The supply side of a breaker box stays live when the breaker is off. This guard covers it from the front, and the fitter should see the joints through it. Positions: right from the left end wall's outer face, up from mid-height.

- **Supports, level with each other:** a rail with M5 threads at 45 mm right, and a drive frame, starting at 270 mm, with M5 threads at 279 mm. Both have them at 70 mm down and 125 mm up.
- **Barrier tabs:** 16 x 2 mm, pointing forward, at 101 and 216 mm right; at each, one at mid-height and one 45 mm above and below.
- **Rack:** passes just in front of the guard. With the box open its end stands at 271 mm right, from 57 to 83 mm up. The guard must come off with the rack in place.
- **Drive lid:** starts at 288 mm right.
- **Way in:** the front opening is 384 mm high and starts 35 mm right; the end wall is 1.5 mm thick. Inside, the box is 430 mm high.
- **Annual need:** 1,000.

Live parts behind it and a fitter in front call for a clear, flame-retardant insulating sheet. I take 2 mm V0 polycarbonate, cut in one stroke of a steel-rule die.

- **414 mm high:** it ends 8 mm short of the box's top and bottom walls, too narrow for a finger. A guard of 378 mm would pass the 384 mm opening upright, but leave 26 mm at each wall, where a flat hand can pass to the live side. So this one goes in leaning, lower edge first. The supports stand 109 mm behind the opening's lip; leaning by 100 mm, the guard is 402 mm tall, and from the box's bottom wall to the opening's top edge there are 407 mm.
- **283 mm long:** it runs from 4 to 287 mm, 2.5 mm off the end wall and 1 mm short of the drive lid. The left edge lies behind the opening's lip, so the guard goes in further right and slides left into place.
- **Notch in the right edge:** 17 mm deep and 54 mm high. With the box open the rack's end stands inside it, so the guard lifts straight past and the drive stays fitted.
- **Six slots, 21 x 5 mm:** the barriers' tabs come through with play, and 5 mm is too narrow for a finger.
- **Four 5.5 mm holes:** two on the rail and two on the drive frame hold both ends, so it takes a tool to remove the guard.

CAD program (OpenSCAD, mm):

```openscad
// Line guard. The left end wall's outer face is at x = 43, mid-height at y = 0, and the supports' front at z = 0.

$fn = 96;

X0 = 43;
TOP = 217;
BODY_T = 2;
BREAKER_X = 416;  // centre line of the breaker and the drive frame
POLE = 45;
PHASES = [for (k = [0:2]) (1.5 - k) * POLE];
BETWEEN = [for (z = PHASES) z - POLE / 2];
CARRIER_X = 154;
FRAME_W = 206;
GUARD_T = 2;
RAIL_X = 88;
GUARD_SCREWS = [for (x = [RAIL_X, BREAKER_X - 94], z = [-70, 125]) [x, z]];
BARRIER_TABS = [-10, 105];
CLEAR_M5 = 5.5;

x0 = X0 + 4;
x1 = GUARD_SCREWS[2][0] + 8;
half = TOP - BODY_T - 8;  // no finger passes at the box's walls; higher than the opening, it goes in leaning

module holes(points, d) {
    for (p = points)
        translate(p) circle(d = d);
}

module panel(x0, x1, y0, y1, r) {
    translate([x0 + r, y0 + r])
        offset(r = r)
            square([x1 - x0 - 2 * r, y1 - y0 - 2 * r]);
}

module slot(length, width) {
    hull()
        for (side = [-1, 1])
            translate([side * (length - width) / 2, 0])
                circle(d = width);
}

linear_extrude(height = GUARD_T)
    difference() {
        panel(x0, x1, -half, half, 6);
        for (u = BARRIER_TABS, z = BETWEEN)
            translate([CARRIER_X + u, z]) slot(21, 5);
        panel(BREAKER_X - FRAME_W / 2, BREAKER_X + FRAME_W / 2, 52, 106, 2);  // it lifts past the rack
        holes(GUARD_SCREWS, CLEAR_M5);
    }
```
